This is the lower half of a small folding quadcopter's body; x points forward, y left, and z up from the ground. Four arms, 12.6 mm wide with 5.6 mm root bores, turn 125° on vertical axes at (25, ±29) and (-23, ±29.5), the front pair rearward from 53° off the nose and the rear pair forward from 51° off the tail, with undersides at z 15 in front and z 3 behind; each rotor lifts 0.8 N, 78 mm from its axis, and a sprung plunger with a 1 mm tip and 32° cone, 5.5 mm from the axis, must find a seat at both ends of the swing. The upper half meets this one at z 14.9 ahead of x 0 and z 11.6 behind x -8, a battery 27.6 mm wide slides in from the tail at z 7.35 as far as x 15, a camera tilts on 4 mm pegs along y at x 55, z 14.9, and a 1.2 W video board under the battery, taped to an aluminium heat spreader 48 × 22 × 0.3 mm that is glued to the floor from x -28.5 to 19.5, needs outside air even on a table. The battery has a key 1.2 mm wide and 1 mm deep under it at y 7, and a 0.8 mm aerial lead crosses the left rail at x 1. This half also holds a tray above the battery on four 1.7 mm screws, at (-34, ±16.1), z 20.75, and in cups at (30, ±13.6), z 19.15; a 6 mm power button at (24.7, -7.3), pressed from below; and a tilt servo, 16 mm long, 17 mm wide and 8 mm high, from x 30 to 46, which drives a gear 2.5 mm wide beyond the camera's left peg. The upper half is screwed on at the four hinges and at (43.5, ±15.8). We build 100,000 a year.

One shell has to carry hinges, battery, camera and cooling, so I mould it in ABS with 1.0 mm walls and put the functions into ribs and posts. Each hinge gets a lug with a 5.4 mm post, 4.8 mm high. A screw comes up through the post into the upper half, so the joint clamps where the arm loads arrive.

The plunger seats are dimples 3.1 mm wide and 0.7 mm deep with 32° flanks. They lie 0.25 mm past the ends of the swing, so the plunger pulls the arm onto its stop. The rear arms' stops are walls of this shell.

Two rails at y ±12.4, with their tops at z 7.25, carry the battery, and ribs at x 15.05 stop it. The camera pegs lie in half bearings of 4.1 mm. Seventeen slots cool the video board: fourteen lay bare the underside of its heat spreader, and the three behind it let air into the bay. They open into a channel 21.8 mm wide and 1.2 mm deep, which stays open when the drone stands on a table.

The part in build123d (millimetres):

```python
"""Lower shell."""

import functools
import math
from build123d import *

WALL = 1.0
SEAT = 1.2
RIB = 1.0
DRAFT, PIN_DRAFT = 1.0, 0.7
BIG, SMALL = 1.7, 1.4  # thread-forming screws
PILOT = {BIG: 1.35, SMALL: 1.1}
CLEAR = {BIG: 1.9, SMALL: 1.6}
BOSS = {BIG: 3.8, SMALL: 3.2}
FAR, FLANK_REACH = 150, 25  # reach of a cut that goes right through, and of a rib that runs into the body's flank
ARM_HALF = 6.3
ARM_DEPTH = 8.5
FRONT, REAR = (25, 29, 23.5, 53, 1), (-23, 29.5, 11.5, 51, -1)
FOLD = 125
HINGE_PLAY, LUG, HINGE_POST_D, HINGE_POST_RISE, WELL_D = 0.1, 2.8, 5.4, 4.8, 3.5
FRONT_LUG = [(-12.6, -8.2), (10.4, -8.2), (7.2, 7), (-7.2, 7)]
REAR_LUG = [(-10, -11), (9.6, -11), (6.8, 6.6), (-6.5, 6.6)]
LUG_CORNER = 2.6
JAMB_OPEN, JAMB_FOLDED, JAMB_INSIDE = 6.3, {FRONT: -9.8, REAR: -7.3}, -12.5
JAMB_KEYS, KEY_HEIGHT = {FRONT: (7.4, 8.5, -7.4, -4.2), REAR: (6.4, 7.5, -7.8, -4.4)}, 1.5
DETENT_RADIUS = 5.5
DETENT_FLANK = 32
DIMPLE_D, DIMPLE_DEPTH, DIMPLE_PAST = 3.1, 0.7, 0.25
PLAN = [(-62.8, 15.3, 16.2, 13.9), (-50, 17.2, 18.1, 16.1), (-35, 19.2, 20.1, 18.3), (-12, 20, 22, 20.5), (12, 19.8, 22.6, 21.6),
        (30, 19, 22.5, 21.8), (45, 17, 21.5, 21), (58.5, 15.3, 19.4, 18.8)]
NOSE = (64.7, 11.5, 14.2, 13.8)
TAIL_X, END_LEAN, EAVE_Z, KEEL_EDGE = PLAN[0][0], 0.02, 35, 1.2
REAR_RIM, FRONT_RIM = REAR[2] + HINGE_PLAY, FRONT[2] - ARM_DEPTH - HINGE_PLAY
WAIST = [(-70, REAR_RIM), (-8, REAR_RIM), (0, FRONT_RIM), (70, FRONT_RIM)]
BELLY = [(-64, 16), (-61.8, 9), (-59, 4), (-54, 1.2), (-48, 0), (32, 0), (45, 5.4), (58, 6.2), (68, 8.6)]
NOSE_SCREW = (43.5, 15.8)
GUIDE_RIBS = (-46, 4)
LOCATING_RIBS = (-46, 4, 37)
BELLY_VENTS, BELLY_VENT_SIZE = (-10, 0, 3.2, 17), (1.4, 17)  # centre, pitch, count
DUCT_HALF, DUCT_HEIGHT, DUCT_WALL = 10.9, 1.2, 1.1  # a channel along the belly keeps the vents and the button off the ground
FLOOR = DUCT_HEIGHT + DUCT_WALL
CASE_FRONT = 15
CASE_BOTTOM = 7.35
PACK_KEY_Y, PACK_KEY = 7, (16, 1.2, 1)
BAY_HALF, BAY_FLOOR, BAY_ROOF, RAIL_Y = 14.05, 7.25, 20.75, 12.4
TRAY_TOP = BAY_ROOF + WALL
TRAY_SINK = 1.6
TRAY_SCREWS = [(-34, 16.1, BAY_ROOF), (30, 13.6, BAY_ROOF - TRAY_SINK)]  # x, y, top of the post
TAPE_SIZE = (24, 20, 0.2)
SPREADER_SIZE = (48, 22, 0.3)
SPREADER_PIN_D = 1.5
SPREADER_PINS = [(BELLY_VENTS[0] - k * BELLY_VENTS[2], 0) for k in (0.5, 4.5)]
VIDEO_Z = FLOOR + SPREADER_SIZE[2] + TAPE_SIZE[2]
RAIL_NOTCH = (-0.8, 2.8)
BUTTON_AT = (24.7, -7.3)
BUTTON_D = 6
BUTTON_SEAT = FLOOR + 1
BUTTON_COLLAR_D = 8.6
CAMERA_X = 55
CAMERA_Z = FRONT_RIM
PEG_D = 4
PEG_TO = 9.5
PEG_PLAY = 0.1
CHEEK_Y = 7.8
BAY_BACK = 47.3
TILT_MODULE = 0.5
TILT_TEETH = 26
TILT_WIDTH = 2.5
SERVO_X = CAMERA_X - TILT_MODULE * TILT_TEETH
SERVO_LENGTH, SERVO_THICK, SERVO_FROM, SERVO_TO = 16, 8, -7.8, 9.2
SERVO_FRONT = SERVO_X + SERVO_THICK / 2
SERVO_BACK = SERVO_FRONT - SERVO_LENGTH
CUT = Mode.SUBTRACT
KEEP = Mode.INTERSECT


def slope(degrees):
    return math.tan(math.radians(degrees))


def polar(radius, degrees):
    return radius * math.cos(math.radians(degrees)), radius * math.sin(math.radians(degrees))


def height(profile, x):
    (x0, z0), (x1, z1) = next(pair for pair in zip(profile, profile[1:]) if x <= pair[1][0])
    return z0 + (z1 - z0) * (x - x0) / (x1 - x0)


def shifted(points, by, closed=True):
    """The line through the points, moved to its left."""
    ways = [(Vector(b) - Vector(a)).normalized() for a, b in zip(points, points[1:] + points[:1])]
    out = []
    for k, point in enumerate(points):
        before = ways[k - 1] if closed or k else ways[0]
        after = ways[k] if closed or k < len(points) - 1 else before
        step = (before + after) * (by / (1 + before.dot(after)))
        out.append((point[0] - step.Y, point[1] + step.X))
    return out


def anticlockwise(points):
    return points if sum(a[0] * b[1] - a[1] * b[0] for a, b in zip(points, points[1:] + points[:1])) > 0 else points[::-1]


def box(x0, x1, y0, y1):
    return [(x0, y0), (x1, y0), (x1, y1), (x0, y1)]


def outline(points, z, inset=0, corner=0):
    wire = Wire.make_polygon([(x, y, z) for x, y in shifted(anticlockwise(points), inset)])
    return Face(wire).fillet_2d(corner - inset, wire.vertices()).outer_wire() if corner > inset and corner else wire


def drafted(points, z0, z1, corner=0, draft=DRAFT, inset=0):
    """A prism with this outline at z0, which narrows toward z1; a negative draft widens it."""
    return Solid.make_loft([outline(points, z0, inset, corner), outline(points, z1, inset + slope(draft) * abs(z1 - z0), corner)], ruled=True)


def peg(at, d, z0, z1, draft=PIN_DRAFT):
    """A round boss or core pin of diameter d at z0, which narrows toward z1."""
    base, length = Plane((at[0], at[1], z0), x_dir=(1, 0, 0), z_dir=(0, 0, 1 if z1 > z0 else -1)), abs(z1 - z0)
    return Solid.make_cone(d / 2, d / 2 - slope(draft) * length, length, base) if draft else Solid.make_cylinder(d / 2, length, base)


def post(at, d, z0, z1, draft=PIN_DRAFT, edge=0.3):
    """A peg with a lead-in chamfer at its tip."""
    shoulder = z1 - math.copysign(edge, z1 - z0)
    return peg(at, d, z0, shoulder, draft) + peg(at, d - 2 * slope(draft) * abs(shoulder - z0), shoulder, z1, 45)


def pilot(at, screw, z0, z1):
    """A blind pilot hole from its mouth at z0; it has its size where the screw grips."""
    return peg(at, PILOT[screw] + 0.06, z0, z1)


def beside(profile, side, by=0):
    """All that lies above (1) or below (-1) a line of the side view."""
    line = shifted(profile, by, closed=False)
    points = [(-FAR, line[0][1]), *line, (FAR, line[-1][1]), (FAR, side * FAR), (-FAR, side * FAR)]
    return Solid.extrude(Face(Wire.make_polygon([(x, -FAR, z) for x, z in points])), (0, 2 * FAR, 0))


def both(*solids):
    return [copy for solid in solids for copy in (solid, solid.mirror(Plane.XZ))]


def plan(z, column, inset=0):
    """The outline at height z, of the wall that runs from the waist to the keel (1) or the eave (3)."""
    def half(row):
        waist = height(WAIST, row[0])
        return row[2] + (row[column] - row[2]) * (z - waist) / ((0 if column == 1 else EAVE_Z) - waist) - inset
    end = 1.25 * inset + END_LEAN * (FRONT_RIM - z if column == 1 else z - REAR_RIM)
    flank = [(row[0] + end * (row is PLAN[0]) - 0.4 * end * (row is PLAN[-1]), half(row), z) for row in PLAN]
    nose = (NOSE[0] - end, half(NOSE) + 0.6 * inset, z)
    other, spacing = lambda p: (p[0], -p[1], z), [row[0] for row in PLAN]
    return Wire([Edge.make_spline([other(p) for p in flank], parameters=spacing), Edge.make_line(other(flank[-1]), other(nose)), Edge.make_line(other(nose), nose),
                 Edge.make_line(nose, flank[-1]), Edge.make_spline(flank[::-1], parameters=[-x for x in spacing[::-1]]), Edge.make_line(flank[0], other(flank[0]))])


@functools.cache
def lower_hull(inset=0):
    keel = inset * 1.4 + KEEL_EDGE * (1 - inset / 2)
    walls = Solid.make_loft([plan(-1, 1, inset + keel + 1), plan(keel, 1, inset), plan(FRONT_RIM + 3, 1, inset)], ruled=True)
    duct = drafted(box(TAIL_X - 8, NOSE[0], -DUCT_HALF - inset, DUCT_HALF + inset), DUCT_HEIGHT + inset * DUCT_WALL / WALL, -2, draft=-3)
    return (walls & beside(BELLY, 1, inset)) - duct


def about(hinge, points):
    """Points given about a hinge's axis, on the left side of the body."""
    return [(hinge[0] + hinge[4] * p, hinge[1] + q) for p, q in points]


def lug_levels(hinge):
    """The faces of the lower and the upper lug, and where their posts meet."""
    low = hinge[2] - ARM_DEPTH - HINGE_PLAY
    return low, hinge[2] + HINGE_PLAY, low + HINGE_POST_RISE


def lug(hinge, z0, z1, inset=0):
    """A hinge lug, rounded at its tip; it narrows from z0 toward z1."""
    points = FRONT_LUG if hinge is FRONT else REAR_LUG
    wires = []
    for z, by in ((z0, inset), (z1, inset + slope(DRAFT) * abs(z1 - z0))):
        face = Face(outline(about(hinge, points), z, by))
        wires.append(face.fillet_2d(LUG_CORNER - by, face.vertices().sort_by(Axis.Y)[-2:]).outer_wire())
    return Solid.make_loft(wires, ruled=True)


def swing_room(hinge):
    """Where the arm swings in its shoulder; the two jambs are its stops."""
    def on_side(angle, side, p):
        (u, v), (a, b) = polar(ARM_HALF + 0.02, angle + 90 * side), polar(1, angle)
        return p, v + b * (p - u) / a
    opened, folded = hinge[3], hinge[3] + FOLD
    points = [(JAMB_FOLDED[hinge], JAMB_INSIDE), (JAMB_OPEN, JAMB_INSIDE), on_side(opened, -1, JAMB_OPEN), on_side(opened, -1, 13), (13, 12), (-14, 12),
              on_side(folded, 1, -14), on_side(folded, 1, JAMB_FOLDED[hinge])]
    low, high, _ = lug_levels(hinge)
    if hinge is FRONT:
        return drafted(about(hinge, points), low - 0.5, high, draft=PIN_DRAFT, inset=-0.02)
    return drafted(about(hinge, points), low, high + 0.5, draft=-PIN_DRAFT)


def jamb_keys(play=0):
    """Keys on the lower shell, which tie the jamb of each open stop to the other lug."""
    return both(*[drafted(about(hinge, box(*JAMB_KEYS[hinge])), rim, rim + KEY_HEIGHT + play, draft=PIN_DRAFT, inset=-play) for hinge, rim in ((FRONT, FRONT_RIM), (REAR, REAR_RIM))])


def dimples(hinge):
    """Two seats for the detent plunger, just past the ends of the swing, so that it draws the arm onto its stop."""
    low, past = lug_levels(hinge)[0], math.degrees(DIMPLE_PAST / DETENT_RADIUS)
    return [peg(at, DIMPLE_D, low, low - DIMPLE_DEPTH, 90 - DETENT_FLANK) for at in about(hinge, [polar(DETENT_RADIUS, a) for a in (hinge[3] - past, hinge[3] + FOLD + past)])]


def screw_seats():
    """Where the heads of the six body screws bear, on the left side: x, y, z."""
    return [(*hinge[:2], lug_levels(hinge)[2] - SEAT) for hinge in (FRONT, REAR)] + [(*NOSE_SCREW, FRONT_RIM - SEAT)]


def screw_wells():
    return both(*[peg(seat, WELL_D - 0.1, seat[2], seat[2] - 12, -PIN_DRAFT) for seat in screw_seats()])


def battery_mouth(side):
    """The opening in the tail of the lower (-1) or upper (1) shell."""
    z0, z1 = (BAY_FLOOR, REAR_RIM + 1) if side < 0 else (BAY_ROOF, REAR_RIM - 1)
    return drafted(box(TAIL_X - 8, TAIL_X + 6, -BAY_HALF, BAY_HALF), z0, z1, draft=-PIN_DRAFT)


def key_notch():
    """Lets the pack's key into the bay, the right way up only."""
    half = PACK_KEY[1] / 2 + 0.3
    return rib(TAIL_X - 8, TAIL_X + 6, PACK_KEY_Y - half, PACK_KEY_Y + half, CASE_BOTTOM - PACK_KEY[2] - 0.3, BAY_FLOOR + 1)


def camera_bay(grow=0):
    return drafted(box(BAY_BACK, NOSE[0] + 8, -CHEEK_Y, CHEEK_Y), FRONT_RIM, -1, draft=-PIN_DRAFT, inset=-grow)


def peg_bearings():
    return Solid.make_cylinder((PEG_D + PEG_PLAY) / 2, 2 * PEG_TO, Plane((CAMERA_X, -PEG_TO, CAMERA_Z), x_dir=(1, 0, 0), z_dir=(0, 1, 0)))


def rib(x0, x1, y0, y1, top, foot=0):
    """A rib that has this outline at its free edge, and thickens toward its foot."""
    return drafted(box(x0, x1, y0, y1), top, foot, draft=-PIN_DRAFT)


def locating_tabs():
    """Ribs on the lower shell's wall, which rise inside the upper shell's rim."""
    tabs = []
    for x in LOCATING_RIBS:
        rim = height(WAIST, x)
        inner = height([(row[0], row[2]) for row in PLAN], x) - WALL
        tab = rib(x - 0.6, x + 0.6, inner - 2, inner - 0.3, rim + 1.4)
        web = rib(x - 0.6, x + 0.6, inner - 1, inner + 1, rim - 0.3)
        tabs += both((tab + web) & lower_hull(WALL / 2))
    return tabs


half_rib, servo_floor = RIB / 2, CAMERA_Z - SERVO_THICK / 2
with BuildPart() as inside:  # ribs, posts and wells
    add(both(rib(TAIL_X + 3, CASE_FRONT + 1, RAIL_Y - half_rib, RAIL_Y + half_rib, BAY_FLOOR)))
    add(both(rib(CASE_FRONT + 0.05, CASE_FRONT + 1.2, RAIL_Y - 0.7, RAIL_Y + 1.6, REAR_RIM)))
    add(rib(*RAIL_NOTCH, RAIL_Y - 2, RAIL_Y + 2, VIDEO_Z, BAY_FLOOR + 1), mode=CUT)
    add([peg(BUTTON_AT, BUTTON_COLLAR_D, BUTTON_SEAT, 0, -PIN_DRAFT), *[post(at, SPREADER_PIN_D, FLOOR - WALL / 2, FLOOR + 1, edge=0.2) for at in SPREADER_PINS]])
    add(both(*[rib(x - half_rib, x + half_rib, BAY_HALF + 0.1, FLANK_REACH, REAR_RIM - 0.5) for x in GUIDE_RIBS]))
    for x, y, _ in TRAY_SCREWS:
        add(both(peg((x, y), BOSS[BIG] - 0.3, BAY_ROOF, 0, -PIN_DRAFT), rib(x - 0.7, x + 0.7, y, FLANK_REACH, REAR_RIM - 0.5)))
    add(both(peg(NOSE_SCREW, HINGE_POST_D, FRONT_RIM, 0, -PIN_DRAFT), rib(NOSE_SCREW[0] - 2, NOSE_SCREW[0] + 2, NOSE_SCREW[1], FLANK_REACH, FRONT_RIM - 1)))
    add(rib(SERVO_BACK - 1.2, SERVO_BACK - 0.05, SERVO_FROM - 1.2, SERVO_TO + 1.2, CAMERA_Z - 1))
    add(rib(SERVO_BACK - 0.5, BAY_BACK, SERVO_FROM - 1.2, SERVO_FROM - 0.1, CAMERA_Z - 1))
    add(rib(SERVO_BACK - 0.9, SERVO_BACK + 1.5, SERVO_TO + 0.1, TRAY_SCREWS[1][1], CAMERA_Z - 1))
    add([rib(SERVO_BACK - 0.5, BAY_BACK, y - half_rib, y + half_rib, servo_floor) for y in (-3.5, 6)])
    add(camera_bay(RIB))
    add(rib(CAMERA_X - 3, CAMERA_X + 1, PEG_TO + TILT_WIDTH + 0.3, PEG_TO + TILT_WIDTH + 0.3 + RIB, CAMERA_Z - 1))  # keeps the tilt gear on
    add(lower_hull(WALL / 2) + drafted(box(-40, 40, -BAY_HALF - 4.2, BAY_HALF + 4.2), REAR_RIM - 1, BAY_ROOF + 1, draft=0), mode=KEEP)
with BuildPart() as shell:
    add(lower_hull())
    add(both(lug(FRONT, FRONT_RIM, FRONT_RIM - LUG), lug(REAR, REAR_RIM, 0)))
    add(lower_hull(WALL), mode=CUT)
    add(beside(WAIST, -1), mode=KEEP)
    add(inside.part)
    add(locating_tabs())
    add([*both(swing_room(REAR)), battery_mouth(-1), key_notch(), camera_bay(), peg_bearings()], mode=CUT)
    for hinge in (FRONT, REAR):
        low, _, meet = lug_levels(hinge)
        add(both(post(hinge, HINGE_POST_D, low, meet)))
        add(both(*dimples(hinge)), mode=CUT)
    add(jamb_keys())
    add(screw_wells(), mode=CUT)
    add(both(*[peg(seat, CLEAR[BIG], seat[2], seat[2] + SEAT, 0) for seat in screw_seats()]), mode=CUT)
    add(both(peg(TRAY_SCREWS[1], BOSS[BIG], TRAY_SCREWS[1][2], TRAY_TOP, 0)), mode=CUT)  # the tray's cups stand on the front posts
    add(both(*[pilot((x, y), BIG, z, z - 8) for x, y, z in TRAY_SCREWS]), mode=CUT)
    with BuildSketch():  # vents and the button's hole
        with Locations(BELLY_VENTS[:2]), GridLocations(BELLY_VENTS[2], 0, BELLY_VENTS[3], 1):
            SlotOverall(BELLY_VENT_SIZE[1], BELLY_VENT_SIZE[0], rotation=90)
        with Locations(BUTTON_AT):
            Circle(BUTTON_D / 2 + 0.15)
    extrude(amount=BUTTON_SEAT, mode=CUT)

result = shell.part
```
